Each side of an outward-opening sash is carried by a bar fixed flat to its edge. Positions run up the bar from the lower pivot.

A strut pivots at 0 and a link at 105 mm, both on 4 mm rivets. Three ST3.5 screws with 7 mm heads enter the sash at -25, 35 and 85 mm. The fitter must be able to shift the sash 1.5 mm up or down before tightening them.

When the window shuts, the bar's upper end rises lengthwise into a pocket that holds the top of the sash in. The pocket's round bottom has a radius of 3.05 mm about a centre at 141 mm, and its flanks open at 20 degrees to the middle line. Wind and seal push the sash out there with 130 N, across the bar.

There is room for 18 mm of width and 2 mm of thickness. It is rained on. Make 120,000 a year, two for each window.

Everything the bar does lies in one plane, so it is a flat blank: 304 stainless, 1.9 mm thick, cut with all its holes in one stroke and tumbled.

Width comes from the push at the tip. From there to the top screw is 56 mm, and the section through that screw's slot has a modulus of 80 mm³ at 16 mm width. That gives 130 x 56 / 80 = 91 MPa, under half of the steel's yield.

The tip is a 3 mm radius about the 141 mm point, with flanks at 15 degrees. Being slimmer than the pocket's 20 degrees, it enters freely and seats on its round end.

The screw slots are 3.8 mm wide and allow 3 mm of travel along the bar. They set the sash's height while their sides still hold it against wind. The pivot holes are 4.2 mm. The lower end runs to -35 mm, past the last slot.

CAD program (CadQuery, mm):

```python
"""Sash bar."""

from math import cos, radians, sin, tan
import cadquery as cq

CLEAR = 3.8
ARM_W = 16
ARM_T = 1.9
EYE = 4.2
STRUT, KNEE, BRACE, LINK, SLIDER = 195, 135, 95, 40, 30  # between pivots
BAR_FROM, BAR_TIP, BAR_SCREWS, BAR_SLOT = -35, 141, (-25, 35, 85), 3  # along the bar from the strut's pivot; slots set the sash's height
BAR_PITCH, TIP_R, TIP_ANGLE = KNEE + BRACE + SLIDER + LINK - STRUT, 3, 15  # the shut sash turns about the tip, which leaves its cap lengthwise


def nose(outline, x, r, angle, side):
    """A round end about x, whose flanks open toward -x at this angle until they are side from the middle."""
    a = radians(angle)
    touch, back = x + r * sin(a), x - (side - r / cos(a)) / tan(a)
    return (
        outline.lineTo(back, -side)
        .lineTo(touch, -r * cos(a))
        .threePointArc((x + r, 0), (touch, r * cos(a)))
        .lineTo(back, side)
    )


blank = cq.Workplane("XY").moveTo(BAR_FROM, -ARM_W / 2)
blank = nose(blank, BAR_TIP, TIP_R, TIP_ANGLE, ARM_W / 2).lineTo(BAR_FROM, ARM_W / 2).close()

bar = (
    blank.extrude(ARM_T)
    .edges("|Z and <X")
    .fillet(TIP_R)
    .pushPoints([(0, 0), (BAR_PITCH, 0)])
    .circle(EYE / 2)
    .cutThruAll()
    .pushPoints([(x, 0) for x in BAR_SCREWS])
    .slot2D(BAR_SLOT + CLEAR, CLEAR)
    .cutThruAll()
)

result = bar
```
